A test target of up to 1 kg, with a 9 mm hole and up to 8 mm thick, must be held at least 15 mm off the face of an aluminium mast. The mast has an open slot 8.2 mm wide and 9 mm deep, in which a nut can be slid to any height; its M6 thread lies 0.8 to 7 mm below the face. The technician carries a 13 mm spanner, moves the part often, and fixes the target with an M8 nut 6.8 mm high. Indoor use; 20 a year.

One turned piece can grip the slot and carry the target. It has a 16 mm body, 18 mm long, between an M6 root and an M8 stud. Free-cutting steel suits the two threads, and zinc protects it from handling.

The body's shoulder bears on both lips of the 8.2 mm slot, and tightening clamps it there. The root is 8 mm long, so it passes through the nut and stops 1 mm short of the slot's floor. Two flats, 13 mm across and 10 mm long, take the spanner that also fits the M8 nut.

The stud's 18 mm holds an 8 mm target and the nut with some to spare. Both threads have a relief, so they screw fully home. Even if the 4.5 mm neck carried 10 N at the stud's tip alone, 10 × 36 = 360 N mm gives only 40 MPa.

Tightening loads the neck far more. With friction of 0.15, 4 N m draws the root with about 2.6 kN; pull and twist together make about 230 MPa in the neck, and drawn free-cutting steel yields at about 375 MPa. A hard pull on a 13 mm spanner, 100 N at 150 mm, is 15 N m and would break the neck. So the pin is tightened to 4 N m at most, 40 N at 100 mm, which still grips the slot with some 390 N against the target's 10 N. The same limit holds for the M8 nut, because its torque can reach the root.

CAD program (FreeCAD, mm):

```python
"""Holder pin. A spanner on its flats draws its M6 root tight in the mast's slot; a nut holds a target on its M8 stud."""

import FreeCAD as App
import Part
from FreeCAD import Vector

PITCH = {3: 0.5, 4: 0.7, 5: 0.8, 6: 1, 8: 1.25, 12: 1.5, 20: 1.5}
LEAD_IN = 0.5
PIN_D, PIN_L, PIN_STUD_L, PIN_ROOT_L = 16, 18, 18, 8
PIN_FLATS, PIN_FLAT_L = 13, 10  # for a spanner


def pair_y(half, x=0, y=0):
    return [(x, y - half), (x, y + half)]


def half_section(*corners):
    """The half section of a round piece about z, from (diameter, z) corners."""
    points = [Vector(d / 2, 0, z) for d, z in corners]
    return Part.Face(Part.makePolygon(points + points[:1]))


def stud(size, length):
    """A threaded end, from its tip to the shoulder at 0: lead-in, thread, relief."""
    relief = 2 * PITCH[size]
    return [(size - relief, length), (size, length - PITCH[size]), (size, relief), (size - 1.5 * PITCH[size], relief), (size - 1.5 * PITCH[size], 0)]


section = half_section(
    (0, -PIN_ROOT_L),
    *[(d, -z) for d, z in stud(6, PIN_ROOT_L)],
    (PIN_D - 2 * LEAD_IN, 0),
    (PIN_D, LEAD_IN),
    (PIN_D, PIN_L - LEAD_IN),
    (PIN_D - 2 * LEAD_IN, PIN_L),
    *[(d, PIN_L + z) for d, z in reversed(stud(8, PIN_STUD_L))],
    (0, PIN_L + PIN_STUD_L),
)
part = section.revolve(Vector(0, 0, 0), Vector(0, 0, 1), 360)

for x, y in pair_y((PIN_FLATS + PIN_D) / 2):
    corner = Vector(x - PIN_D / 2, y - PIN_D / 2, PIN_L - PIN_FLAT_L)
    part = part.cut(Part.makeBox(PIN_D, PIN_D, PIN_FLAT_L, corner))

result = part
Part.show(result)
```
